Each drive wheel of a robotic mower needs a body between its steel driver and its soft tread. Datum: the wheel's middle plane, Z outward along the axle, mm.

- Driver: hexagon 19 across flats, with a Ø27 flange whose face is at z −21. A Ø25 washer clamps at z 2.
- Tread: 44 wide, band Ø184, at least 5 thick, moulded directly onto this part.
- Outer cover: seats at z 21; six hooks spring out to radius 84.3 just below z 8.2.
- The fixed motor mount ends at z −24.5.
- Peak torque 4.5 N m; 60 N radial on landing.
- Mud, water, fertiliser. Two per mower, so 120,000 a year.

Torque enters through the hexagon. Two crush ribs on each flat grip the driver without play, although the bore has draft for moulding. One rib per flat takes the torque, 3.7 mm from the flat's middle: 4,500 / (6 × 3.7 × 1.4 × 21.8) = 7 MPa, low enough for polypropylene, which also shrugs off mud and fertiliser.

From the boss a 3 mm web runs to the rim. Six dished pockets fold it out of plane, and six ribs join boss and rim, so it resists side loads without a thick section that would sink. The pockets are closed, so no mud passes through the wheel.

The rim is 2 to 3.2 mm thick, thinnest at the cover's seat, and reaches radius 87, which leaves 5 mm for the tread's band. Twelve low ribs, 32 mm long, stand 1.5 mm into the band and key the tread against turning. Inside the rim a bead ends at z 8.2, and the cover's hooks snap behind it. The bead is low enough to strip off the mould.

CAD program (build123d, mm):

```python
"""Wheel hub."""

import math
from build123d import *

TUB_WALL = 3
DRAFT, RIB_DRAFT = 1.0, 0.6
SIDES = (1, -1)                  # either side of a flat's middle
RIM_R = 87
WHEEL_W = 44
WEB_Z, SPOKES = -14, 6
SPOKE_POCKET = [(24, 0, 4), (74, -28, 6), (74, 28, 6)]
COVER_SEAT = 21
HOOK_L = 12.8
BARB = 0.8
SHAFT_SHOULDER = -23
HUB_FACE = 2
DRIVER_AF = 19
DRIVER_FLANGE = (27, 2)


def slope(degrees):
    return math.tan(math.radians(degrees))


def oblong(length, width, radius, u=0, v=0):
    return [(u + a * length / 2, v + b * width / 2, radius) for a, b in ((1, 1), (-1, 1), (-1, -1), (1, -1))]


def sides_of(corners, inset=0.0):
    """The lines and arcs round corners (u, v, radius), moved in by inset."""
    points = [Vector(u, v) for u, v, _ in corners]
    hand = math.copysign(1, sum(a.cross(b).Z for a, b in zip(points, points[1:] + points[:1])))
    bends = []
    for k, (point, (_, _, radius)) in enumerate(zip(points, corners)):
        before, after = (point - points[k - 1]).normalized(), (points[(k + 1) % len(points)] - point).normalized()
        turn = math.atan2(before.cross(after).Z, before.dot(after))
        middle = (before + after).normalized()
        left = Vector(-middle.Y, middle.X)
        point += left * (hand * inset / math.cos(turn / 2))
        radius = radius and max(radius - inset * hand * math.copysign(1, turn), 0.4)
        reach = radius * math.tan(abs(turn) / 2)
        bends.append((point - before * reach, point + left * math.copysign(radius / math.cos(turn / 2) - radius, turn), point + after * reach, radius))
    edges = []
    for (start, crown, end, radius), following in zip(bends, bends[1:] + bends[:1]):
        if radius:
            edges.append(Edge.make_three_point_arc(start, crown, end))
        edges.append(Edge.make_line(end, following[0]))
    return edges


def outline(corners, inset=0.0):
    return Wire(sides_of(corners, inset))


def wall_between(low, high, ruled):
    """The flat, conical or ruled face between two edges of neighbouring outlines."""
    if low.geom_type == GeomType.LINE:
        return Face(Wire.make_polygon([low @ 0, low @ 1, high @ 1, high @ 0]))
    if ruled or (high.arc_center - low.arc_center).cross(low.normal()).length > 1e-6:
        return Face.make_surface_from_curves(low, high)
    return Face.revolve(Edge.make_line(low @ 0, high @ 0), math.degrees(low.length / low.radius), Axis(low.arc_center, (low % 0).cross(low % 1)))


def stack(corners, levels, plane=Plane.XY, ruled=False):
    """One outline drawn through levels (height, inset); ruled makes its round corners ruled faces instead of cones."""
    rings = [[edge.moved(Location(plane.offset(height))) for edge in sides_of(corners, inset)] for height, inset in levels]
    walls = [wall_between(*edges, ruled) for low, high in zip(rings, rings[1:]) for edges in zip(low, high)]
    return Solid(Shell([Face(Wire(rings[0])), *walls, Face(Wire(rings[-1]))]))


def drafted(corners, foot, tip, inset=0.0, draft=DRAFT, plane=Plane.XY, ruled=False):
    """An outline drawn from foot to tip, narrowing by its draft."""
    return stack(corners, [(foot, inset), (tip, inset + abs(tip - foot) * slope(draft))], plane, ruled)


def prism(corners, start, end, plane=Plane.XY, inset=0.0):
    return Solid.extrude(plane.offset(start) * Face(outline(corners, inset)), plane.z_dir * (end - start))


def side_cut(points, y0, y1, inset=0.0):
    """A profile (x, z) drawn along Y from y0 to y1."""
    return prism([(*p, 0)[:3] for p in points], -y0, -y1, Plane.XZ, inset)


def turned(profile):
    """A profile (radius, z) revolved about Z."""
    return Solid.revolve(Plane.XZ * Face(outline([(*p, 0)[:3] for p in profile])), 360, Axis.Z)


def rib(start, end, thickness, foot, tip, plane=Plane.XY):
    """A straight rib from start to end, thickness at its foot."""
    a, b = Vector(start), Vector(end)
    side = (b - a).normalized().cross(Vector(0, 0, thickness / 2))
    return drafted([(p.X, p.Y, 0) for p in (a + side, b + side, b - side, a - side)], foot, tip, 0, RIB_DRAFT, plane)


def around(count, radius, start=0):
    return [(radius * math.cos(a := math.radians(start + k * 360 / count)), radius * math.sin(a)) for k in range(count)]


def rim_outside():
    half = WHEEL_W / 2
    return [(RIM_R - 0.4, -half), (RIM_R, 0), (RIM_R - 0.4, COVER_SEAT)]


def rim_keys():
    """Low ribs round the rim that key the tread to it."""
    key = drafted(oblong(4, 3.4, 0, RIM_R - 0.5), 0, 16) + drafted(oblong(4, 3.4, 0, RIM_R - 0.5), 0, -16)
    return [key.rotate(Axis.Z, k * 360 / 12 + 15) for k in range(12)]


def spoke_pockets(inset):
    pocket = drafted(SPOKE_POCKET, WEB_Z - 1 + inset * 2 / 3, 4 + inset, -inset, 6)
    return [pocket.rotate(Axis.Z, k * 360 / SPOKES + 30) for k in range(SPOKES)]


def driver_hexagon():
    return [(x, y, 1) for x, y in around(6, DRIVER_AF / math.sqrt(3))]


def driver_seat(mouth):
    """A drafted hexagon with two straight ribs on each flat, which grip the driver without play."""
    r, depth = DRIVER_AF / 2, HUB_FACE - mouth
    land = [(r + 0.5, mouth), (r + 2, mouth), (r + 2, HUB_FACE + 1), (r - 0.045, HUB_FACE + 1), (r - 0.045, mouth + 1.2)]
    ribs = [side_cut(land, side * 3, side * 4.4).rotate(Axis.Z, 30 + k * 60) for k in range(6) for side in SIDES]
    return drafted(driver_hexagon(), mouth, HUB_FACE, -0.05 - depth * slope(RIB_DRAFT), RIB_DRAFT) - ribs


half, inner, foot, boss = WHEEL_W / 2, RIM_R - 3.4, SHAFT_SHOULDER + DRIVER_FLANGE[1], DRIVER_AF / 2 + 3.7
bead = [(inner + 1, COVER_SEAT), (inner + 0.15, COVER_SEAT - 3), (inner, COVER_SEAT - HOOK_L), (inner + BARB, COVER_SEAT - HOOK_L - BARB), (inner + BARB - 0.1, 2.5)]
with BuildPart() as hub:
    add(turned([(inner + 0.2, -half), *rim_outside(), *bead, (inner, WEB_Z + TUB_WALL), (boss + 0.3, WEB_Z + TUB_WALL), (boss, HUB_FACE), (0, HUB_FACE), (0, foot), (boss, foot), (boss + 0.2, WEB_Z), (inner, WEB_Z)]))
    add(rim_keys() + spoke_pockets(2.4))
    add(spoke_pockets(0), mode=Mode.SUBTRACT)
    with PolarLocations(0, SPOKES):
        add(rib((boss - 1, 0), (RIM_R - 2, 0), 2, WEB_Z + 1, HUB_FACE - 0.5))
    add(driver_seat(foot), mode=Mode.SUBTRACT)

result = hub.part
```
